Hold an 18 kg battery down in a driverless truck, so that it can be changed with one tool.

Datum: the middle of the battery's underside, which stands on a flat steel tray. The battery is 380 mm long (x), 130 mm wide (y) and 190 mm high, with its edges rounded to a 6 mm radius. The tray's lips hold it in y but not in x. M6 threads lie under clearance holes in the tray at x = ±209, y = 0.

Two carrying handles stand on top at x = ±110, y = 0, each 120 × 12 mm and 45 mm high. Terminal posts 16 mm across stand along y = 45, and nothing metal may come near them.

Design for 3 g upwards when the truck is set down hard, 530 N in all. Dry, 5 to 40 °C. We build 200 trucks a year.

Two screws and one piece: a hat-shaped strap over the battery, laser-cut from 2.3 mm DC01, folded four times and powder coated.

The top lies on the battery at 190 mm. The legs stand 0.5 mm off each end, so the strap slips on easily and still stops the battery from sliding along x. Feet reach out to x = ±224, with 6.6 mm holes at ±209.

The terminals limit the width. At 56 mm the strap ends 9 mm from the posts. Two windows of 124 × 16 mm let the handles stand through with 2 mm all round, and leave 20 mm of steel on each side.

The feet work hardest. Each takes 265 N, 16.2 mm from screw to leg: 4,290 / (56 × 2.28² / 6) = 88 MPa, which soft sheet steel stands.

The part in build123d (millimetres):

```python
"""Battery strap."""

import math
from build123d import *

T2_3 = 2.28
CLEAR = {3: 3.4, 4: 4.5, 5: 5.5, 6: 6.6, 8: 9, 10: 11, 12: 13.5}  # clearance holes, ISO 273 medium
CUT = Mode.SUBTRACT
UP = (0, 0, 1)
AFT = (0, 1, 0)
RIGHT = (1, 0, 0)
BATTERY = (380, 130, 190)
STRAP_SCREW_X = 209
HANDLE, HANDLE_X = (120, 12, 45), 110


def both(x, *rest):
    return [(-x, *rest), (x, *rest)]


def facing(point, way):
    """A place whose z axis points that way."""
    return Plane(point, x_dir=AFT if abs(way[0]) == 1 else RIGHT, z_dir=way).location


def outline(*corners):
    """The face inside the corners (x, y) or (x, y, radius)."""
    points, ends, edges = [Vector(*c[:2]) for c in corners], [], []
    for k, (p, c) in enumerate(zip(points, corners)):
        if len(c) == 2:
            ends.append([p])
            continue
        a, b = (points[k - 1] - p).normalized(), (points[(k + 1) % len(points)] - p).normalized()
        half = math.acos(a.dot(b)) / 2
        ends.append([p + a * (c[2] / math.tan(half)), p + (a + b).normalized() * (c[2] / math.sin(half) - c[2]), p + b * (c[2] / math.tan(half))])
    for here, ahead in zip(ends, ends[1:] + ends[:1]):
        if len(here) == 3:
            edges.append(Edge.make_three_point_arc(*here))
        if (ahead[0] - here[-1]).length > 1e-6:
            edges.append(Edge.make_line(here[-1], ahead[0]))
    face = Face(Wire(edges))
    return face if face.normal_at().Z > 0 else -face


def strip(t, *corners):
    """The section of a bent sheet: one face runs through the corners, the thickness lies to its left."""
    points = [Vector(*c[:2]) for c in corners]
    ways = [(b - a).normalized() for a, b in zip(points, points[1:])]
    other = []
    for p, c, a, b in zip(points, corners, ways[:1] + ways, ways + ways[-1:]):
        q = p + Vector(-a.Y - b.Y, a.X + b.X) * (t / (1 + a.dot(b)))
        other.append((q.X, q.Y) if len(c) == 2 else (q.X, q.Y, c[2] - math.copysign(t, a.cross(b).Z)))
    return outline(*corners, *reversed(other))


def half_section(profile):
    """(radius, z) round a turned profile that is given as (diameter, z) or (diameter, z, chamfer)."""
    points, out = [Vector(c[0] / 2, c[1]) for c in profile], []
    for k, (p, c) in enumerate(zip(points, profile)):
        near = [p] if len(c) == 2 else [p + (points[n] - p).normalized() * c[2] for n in (k - 1, (k + 1) % len(points))]
        out += [(q.X, q.Y) for q in near]
    return out


def turned(profile):
    return Solid.revolve(Plane.XZ * outline(*half_section(profile)), 360, Axis.Z)


def drilled(d, depth, mouths, way=UP, sink=0, point=False):
    """Holes that are entered from the side that way points to; sink is the diameter of a 90 degree countersink."""
    mouth = [(sink, 0), (d, (d - sink) / 2)] if sink else [(d, 0)]
    with Locations(*[facing(p, way) for p in mouths]):
        add(turned([(0, 0), *mouth, (d, -depth), (0, -depth - 0.3 * d * point)]), mode=CUT)


half, top, end = BATTERY[0] / 2 + 0.5 + T2_3, BATTERY[2] + T2_3, STRAP_SCREW_X + 15
with BuildPart() as part:
    with BuildSketch(Plane.XZ):
        add(strip(T2_3, (end, T2_3), (half, T2_3, T2_3 + 0.5), (half, top, 2 * T2_3 + 0.5), (-half, top, 2 * T2_3 + 0.5), (-half, T2_3, T2_3 + 0.5), (-end, T2_3)))
    extrude(amount=28, both=True)
    with BuildSketch(Plane.XY.offset(top)), Locations(*both(HANDLE_X, 0)):  # the battery's handles stand through these
        RectangleRounded(HANDLE[0] + 4, HANDLE[1] + 4, 2)
    extrude(amount=-T2_3, mode=CUT)
    drilled(CLEAR[6], T2_3, both(STRAP_SCREW_X, 0, T2_3))

result = part.part
```
